Two roller guide blocks on one rail carry one side of a lifting carriage. This piece joins them to the carriage's plate.

Datum: the plate's back face and the rail's centreline; heights from the carriage's swivel axis.

- The plate runs from −490 to +738.
- Blocks at −385 and +621, each 114 mm long, 100 mm wide over the middle 80 mm and 70 mm wide at the ends. Their mounting faces lie 27.75 mm behind the plate and must share one plane with the other side's.
- Each block takes six M10 screws, put in from the plate's front: four at ±41 across and ±31 along, two on the centreline at ±26.
- An 8 mm grease tube enters each block 51 mm from its middle, towards the nearer end.
- Load: 35 kN at each block, in either direction.
- A plastic guide stands 60 mm outboard of the rail's centreline.
- An M6 screw holds a cover on each end, 10.75 mm behind the plate.
- 40 a year.

One pad for both blocks lets their seats be cut together, which the common plane asks for. It is sawn from S355 flat bar, 114.3 × 31.75 mm and 1,228 mm long, and welded to the plate. Its edge clears the plastic guide by 2.8 mm.

The seats are milled only after welding and stress relief, since heat would pull them out of plane. Each is a pocket 4 mm deep, which brings the mounting face to 27.75 mm. At 100.6 mm wide it places the block sideways within 0.3 mm, and 6.8 mm of steel remains on each side. Lengthwise it has 4 mm of play, because position there does not matter. The pocket's mouth is chamfered 1 mm.

Twelve 11 mm holes pass the block screws and two 9 mm holes the grease tubes. Each end has an M6 thread 12 mm deep for the cover.

CAD program (build123d, mm):

```python
"""Block pad, lying with its seats up.

X is the height from the swivel axis and Y runs across from the rail's centreline.
Z is 0 at mid-thickness, 15.875 mm behind the plate's back face, and points away from the plate.
"""

from functools import cache
from build123d import *

PITCH = {3: 0.5, 4: 0.7, 5: 0.8, 6: 1, 8: 1.25, 10: 1.5, 12: 1.75, 16: 2, 20: 2.5, 24: 3}
CLEAR = {3: 3.4, 4: 4.5, 5: 5.5, 6: 6.6, 8: 9, 10: 11, 12: 13.5, 16: 17.5, 20: 22}


def mirrored(*points):
    return [(side * x, y) for x, y in points for side in ((-1, 1) if x else (1,))]


def corners(x, y):
    return mirrored((x, -y), (x, y))


def around(centre, points):
    return [(centre[0] + x, centre[1] + y) for x, y in points]


RAIL_X = 343
BLOCK_W = 100
BLOCK_L = 114
BLOCK_Z = (-385, 621)
BLOCK_HOLES = corners(41, 31) + [(0, -26), (0, 26)]
GREASE_AT = 51
PAD_W = 114.3
PAD_T = 31.75
POCKET_L, POCKET_W, POCKET_R, POCKET_DEPTH = BLOCK_L + 4, BLOCK_W + 0.6, 10, 4  # each block finds its place in a pocket of the pad
APRON_T = 3
PLATE_FOOT = -490
PLATE_HEAD = 738
COVER_SCREW_Y = -18


def drill(points, d, z=0, depth=None, plane=Plane.XY):
    """Plain holes; those at a screw's own diameter are tapped."""
    with Locations(*[plane.location * Pos(x, y, z) for x, y in points]):
        Hole(d / 2, depth)


def tap_blind(points, d, z, depth, plane=Plane.XY):
    drill(points, d, z, depth, plane)
    drill(points, round(d - PITCH[d], 1), z, depth + 3 * PITCH[d], plane)


def block(x, y, z, mode=Mode.ADD):
    """A box between two values on each axis."""
    with Locations((x[0], y[0], z[0])):
        Box(x[1] - x[0], y[1] - y[0], z[1] - z[0], align=Align.MIN, mode=mode)


BLOCK_AT = mirrored(*[(RAIL_X, z) for z in BLOCK_Z])
BLOCK_SCREWS = [p for at in BLOCK_AT for p in around(at, BLOCK_HOLES)]
BLOCK_GREASE = [(x, z + (GREASE_AT if z > 0 else -GREASE_AT)) for x, z in BLOCK_AT]


@cache
def make_block_pad():
    with BuildPart() as part:
        block((PLATE_FOOT, PLATE_HEAD), (-PAD_W / 2, PAD_W / 2), (-PAD_T / 2, PAD_T / 2))
        with BuildSketch(Plane.XY.offset(PAD_T / 2)), Locations(*[(z, 0) for z in BLOCK_Z]):  # the two blocks' seats, cut in one plane with those of the other side's pad
            RectangleRounded(POCKET_L, POCKET_W, POCKET_R)
        extrude(amount=-POCKET_DEPTH, mode=Mode.SUBTRACT)
        chamfer([e for wire in part.faces().sort_by(Axis.Z)[-1].inner_wires() for e in wire.edges()], 1)
        drill([(z, x - RAIL_X) for x, z in BLOCK_SCREWS if x > 0], CLEAR[10])
        drill([(z, 0) for x, z in BLOCK_GREASE if x > 0], CLEAR[8])
        for end, way in ((PLATE_FOOT, -1), (PLATE_HEAD, 1)):
            tap_blind([(0, PAD_T / 2 - APRON_T + COVER_SCREW_Y)], 6, 0, 12, Plane((end, 0, 0), (0, way, 0), (way, 0, 0)))
    return part.part


result = make_block_pad()
```
